We need the piece that holds a hub motor's fixed axle down in its suspension arm. The axle is 16 mm in diameter, with two flats 14 mm apart, and lies in an open slot across the arm's top. Take the axle's centre as datum. The upper flat is 7 mm above it, and the arm's top face 6.5 mm above it. That face is 30 mm wide along the axle and 48 mm long across it. It has four M6 threads, 8 mm either way along the axle and 15 mm either way across it.

The motor's peak torque of 9 N m tries to turn the axle in the slot. The floor also pushes the wheel up with as much as 206 N, 44 mm outboard of the arm's middle. The wheel turns 6 mm from the arm's outer face. Wheels are changed in service, with a key from above. The robot works indoors, on floors that may be wet. We build 2,000 a year.

The cap must press on the axle and not on the arm. The flat stands 0.5 mm above the arm, so a plain flat underside clamps the axle and leaves a gap beside it.

The axle's flat is 7.7 mm wide, so 9 N m lifts one edge with about 9 / 0.0077 = 1,170 N. The wheel adds 206 x 59 / 30 = 405 N. If half the cap's width takes both, 15 x 12 mm between the screw rows bends at about 33 MPa, little for 6061-T6.

The screws themselves bend the cap far more, as it bridges the gap. At the usual 10 N m, an M6 screw pulls with about 10 / (0.2 x 0.006) = 8,300 N. Two in a row, 13 mm from the middle of their half of the flat, then bend the 30 x 12 mm section at 2 x 8,300 x 13 / 720 = 300 MPa, and 6061-T6 yields at about 276. So the screws must be tightened to 5 N m only, at each wheel change too. That gives 150 MPa, or about 185 with the loads above, and still presses the axle down with over 16,000 N against the 1,575 N that lift it.

The outline is 30 x 44 mm. It ends level with the arm's sides, so it keeps the 6 mm to the wheel. Four plain 6.6 mm holes on 16 x 30 mm take the screws from above. With no pocket or step, the cap is a simple milled block with 5 mm corners, and it fits either way round and on either wheel. It is anodised against the wet.

The part in FreeCAD (millimetres):

```python
"""Axle cap. z = 0 is its underside, which lies on the flat 7 mm above the axle's centre; x runs along the axle."""

import FreeCAD as App
import Part
from FreeCAD import Vector

CARRIER_W = 30
CAP_L = 44
CAP_T = 12
CAP_PITCH = (16, 30)
CLEAR = {3: 3.4, 4: 4.5, 5: 5.5, 6: 6.6}


def grid(pitch, middle=(0, 0)):
    return [(middle[0] + i * pitch[0] / 2, middle[1] + j * pitch[1] / 2) for i in (-1, 1) for j in (-1, 1)]


def rounded_block(width, length, height, radius):
    block = Part.makeBox(width, length, height, Vector(-width / 2, -length / 2, 0))
    corners = [e for e in block.Edges if e.BoundBox.ZLength > height / 2]
    return block.makeFillet(radius, corners)


cap = rounded_block(CARRIER_W, CAP_L, CAP_T, 5)
holes = [Part.makeCylinder(CLEAR[6] / 2, CAP_T, Vector(x, y, 0)) for x, y in grid(CAP_PITCH)]
cap = cap.cut(holes)

result = cap
Part.show(result)
```
